Two uprights carry a swinging cradle with up to a tonne on it. Each bears as much as 8 kN up to about 105 mm inside its own middle plane, so they want to lean toward each other. Brace them along both edges; that takes 120 braces a year.

Zero is the first upright's inner face, on top of the stand's sole.
- The second upright's inner face is at 575 mm. Both are 350 mm wide and welded to the sole.
- Each brace lies flush with the uprights' edges and is welded to uprights and sole.
- The cradle swings about an axis 450 mm up. It sweeps a radius of 275 mm between 128 and 372 mm, and 215 mm elsewhere from 90 to 493 mm.
- When the table stands on edge, its plate passes 25 mm outside the uprights' edges. Nothing may project there.

The brace should reach high up the uprights and yet keep low under the cradle. A flat plate with a hollow top does both, so it's laser-cut from 12 mm S235 and welded. Lying flat and flush, it stays out of the table's way.

At each upright it is 350 mm tall, for a long weld. A strip 15 mm wide runs down the first 80 mm, and from there an arc of 170 mm radius leads to a middle only 100 mm high. The cradle's lowest sweep is 450 − 275 = 175 mm up, so at least 65 mm stays free. The arcs avoid sharp inner corners where a crack could start.

The low middle is the weakest section. The uprights lean in with up to 8,000 × 105 = 840,000 N mm. Even if the two braces took all of it without the sole, each has 12 × 100² / 6 = 20,000 mm³, and the stress is 21 MPa. Stiffness and the welds set the 12 mm.

The part in build123d (millimetres):

```python
"""Stand side. x and z are measured from the floor under the table's middle: the first upright's inner face is at x = -280, the sole's top at z = 50. y = 0 is the middle of the plate's thickness."""

import math
from build123d import *

STAND_Z = 50
IDLER_X, DRIVE_X, SIDE_T = (-320, -280), (295, 345), 12


def outline(points):
    """A face through corners (u, v) or (u, v, radius)."""
    corners, spots = [], [Vector(p[0], p[1]) for p in points]
    for k, (p, here) in enumerate(zip(points, spots)):
        back, on = (spots[k - 1] - here).normalized(), (spots[(k + 1) % len(spots)] - here).normalized()
        radius, half = p[2] if len(p) > 2 else 0, math.radians(back.get_angle(on)) / 2
        leg, rise = radius / math.tan(half), radius / math.sin(half) - radius
        corners.append((here + back * leg, here + (back + on).normalized() * rise, here + on * leg) if radius else (here,))
    edges = []
    for corner, following in zip(corners, corners[1:] + corners[:1]):
        if len(corner) == 3:
            edges.append(Edge.make_three_point_arc(*corner))
        if (corner[-1] - following[0]).length > 1e-6:
            edges.append(Edge.make_line(corner[-1], following[0]))
    return Face(Wire(edges))


def prism(axis, faces, a, b, mode=Mode.ADD, draft=0):
    """Extrudes sketches from a to b; with draft they narrow toward b."""
    plane = {"x": Plane.YZ, "y": Plane.XZ, "z": Plane.XY}[axis] if isinstance(axis, str) else axis
    a, b = (-a, -b) if isinstance(axis, str) and axis == "y" else (a, b)
    extrude([plane.offset(a) * f for f in faces], abs(b - a), dir=plane.z_dir * math.copysign(1, b - a), taper=draft, mode=mode)


def slab(axis, points, a, b, mode=Mode.ADD, draft=0):
    prism(axis, [outline(points)], a, b, mode, draft)


left, right = IDLER_X[1], DRIVE_X[0]
with BuildPart() as side:
    slab("y", [(left, STAND_Z), (right, STAND_Z), (right, 400), (right - 15, 400), (right - 15, 150, 170), (left + 15, 150, 170), (left + 15, 400), (left, 400)], -SIDE_T / 2, SIDE_T / 2)

result = side.part
```
